The shaft of a servo motor passes 5 N m from a rotor core to a pulley at up to 5,000 rpm, while a belt pulls sideways with 150 N, 15.1 mm in front of the mounting face. Behind that face sit a 15 × 11 mm bearing from 8.5 mm (inner ring 21.4 mm outside), which must hold the shaft both ways; the core's 18 H6 bore from 26 to 54 mm; and a 12 × 10 mm bearing from 63.5 mm (inner ring 18.4 mm outside), pushed forwards with 90 N. An encoder hub with an 8 mm bore stops at 80.8 mm, and a ring magnet with an 8 × 7 mm D-bore at 87.8 to 89.3 mm needs a fixed angle. A circuit board lies at 91 mm. The output end is plain, 12.7 mm h6, and ends 30.2 mm in front of the face. 3,000 a year, used indoors.

The exposed end must not rust, so the shaft is stainless steel 420, turned from bar and ground on its seats. Diameters fall away from a 20 mm collar, so every part slides on from one end or the other.

- The collar backs the front bearing's inner ring without touching its shield, and stops the core. A circlip groove 14.3 mm across holds the bearing from the front.
- The core's seat is 18.035 mm. At its loosest it is still 0.017 mm tight, so no key is needed.
- A 16.4 mm waist gives the rear bearing its shoulder and lets the core pass.
- The step at 80.8 mm stops the hub. A flat 1 mm deep and 8 mm long sets the magnet's angle and gives the hub a place to lock.

At the 12.7 mm end, bending is 150 × 13.9 / 201 = 10 MPa and torsion 5,000 / 402 = 12 MPa. A 0.5 mm radius eases that step. In the circlip groove, bending is 150 × 23.6 / 287 = 12 MPa.

The part in CadQuery (millimetres):

```python
"""Shaft."""

import cadquery as cq

SHAFT_D, SHAFT_OUT, TIP_CHAMFER = 12.7, 30.2, 0.6
SHOULDER_OUT, ROOT_R = 1.2, 0.5
EDGE_BREAK = 0.3
HOUSING_L = 55
FRONT_BEARING = (15, 35, 11, 21.4)  # 6202-2Z/C3
REAR_BEARING = (12, 32, 10, 18.4)  # 6201-2Z/C3
FRONT_BEARING_Z = 8.5
REAR_BEARING_Z = 63.5
SEAT_TIGHT = 0.003
SHAFT_GROOVE_D = 14.3
SHAFT_GROOVE_W = 1.1
STACK_L = 34
STACK_Z = 23
COLLAR_D, CORE_BORE, WAIST_D = 20, 18, 16.4
CORE_TIGHT = 0.035
STUB_D, STUB_PLAY, STUB_END_Z = 8, 0.01, 89.5
TRIM_DEPTH = 3
BELL_L = 22
DECK_H = 2
DECK = BELL_L + DECK_H
DECK_Z = HOUSING_L + DECK
CASE_H = 12
ENCODER_Z = DECK_Z + CASE_H
SENSOR_H, SENSOR_GAP = 1.05, 0.85
DISC_T = 1.5
SHAFT_FLOAT = 0.2  # the wave spring opens the sensor's gap by the play of circlip and front bearing, so the disc stands this much closer
DISC_Z = ENCODER_Z - SENSOR_H - SENSOR_GAP + SHAFT_FLOAT - DISC_T
HUB_NECK = 5.5
HUB_FLANGE_T = 1.5
HUB_Z = DISC_Z - HUB_FLANGE_T - HUB_NECK  # the shaft's shoulder, which sets the sensor's gap
FLAT_DEPTH = 1
FLAT_L = 8


def turned(*points):
    """Round piece, through (diameter, z) points of its half section."""
    return cq.Workplane("XZ").polyline([(d / 2, z) for d, z in points]).close().revolve(360, (0, 0), (0, 1))


def band(outside, bore, z0, z1):
    """Plain ring."""
    return turned((bore, z0), (outside, z0), (outside, z1), (bore, z1))


def rims(body, *circles):
    """The round edges about the axis at the given (diameter, z)."""
    return body.edges("%CIRCLE").filter(
        lambda e: any(abs(e.radius() - d / 2) < 1e-3 and abs(e.Center().z - z) < 1e-3 for d, z in circles)
    )


SHAFT_STEPS = [  # diameter, and the station where it ends
    (SHAFT_D, -SHOULDER_OUT),
    (FRONT_BEARING[0] + SEAT_TIGHT, FRONT_BEARING_Z + FRONT_BEARING[2]),
    (COLLAR_D, STACK_Z + TRIM_DEPTH),
    (CORE_BORE + CORE_TIGHT, STACK_Z + STACK_L - TRIM_DEPTH),
    (WAIST_D, REAR_BEARING_Z),
    (REAR_BEARING[0] + SEAT_TIGHT, HUB_Z),
    (STUB_D - STUB_PLAY, STUB_END_Z),
]

starts = [-SHAFT_OUT] + [z for _, z in SHAFT_STEPS]
shoulders = [(max(a[0], b[0]), a[1]) for a, b in zip(SHAFT_STEPS, SHAFT_STEPS[1:])]

shaft = turned(
    (0, -SHAFT_OUT),
    *[(d, z) for (d, end), start in zip(SHAFT_STEPS, starts) for z in (start, end)],
    (0, STUB_END_Z),
)
shaft = rims(shaft, (SHAFT_D, -SHAFT_OUT)).chamfer(TIP_CHAMFER)
shaft = rims(shaft, *shoulders, SHAFT_STEPS[-1]).chamfer(EDGE_BREAK)
shaft = rims(shaft, SHAFT_STEPS[0]).fillet(ROOT_R)
shaft = shaft.cut(band(COLLAR_D, SHAFT_GROOVE_D, FRONT_BEARING_Z - SHAFT_GROOVE_W, FRONT_BEARING_Z))

# the flat takes the encoder's set screw, and clocks core and commutation magnet
flat = (
    cq.Workplane("XY", origin=(0, STUB_D / 2 - FLAT_DEPTH, STUB_END_Z - FLAT_L))
    .box(STUB_D, STUB_D, FLAT_L, centered=(True, False, False))
)

result = shaft.cut(flat)
```
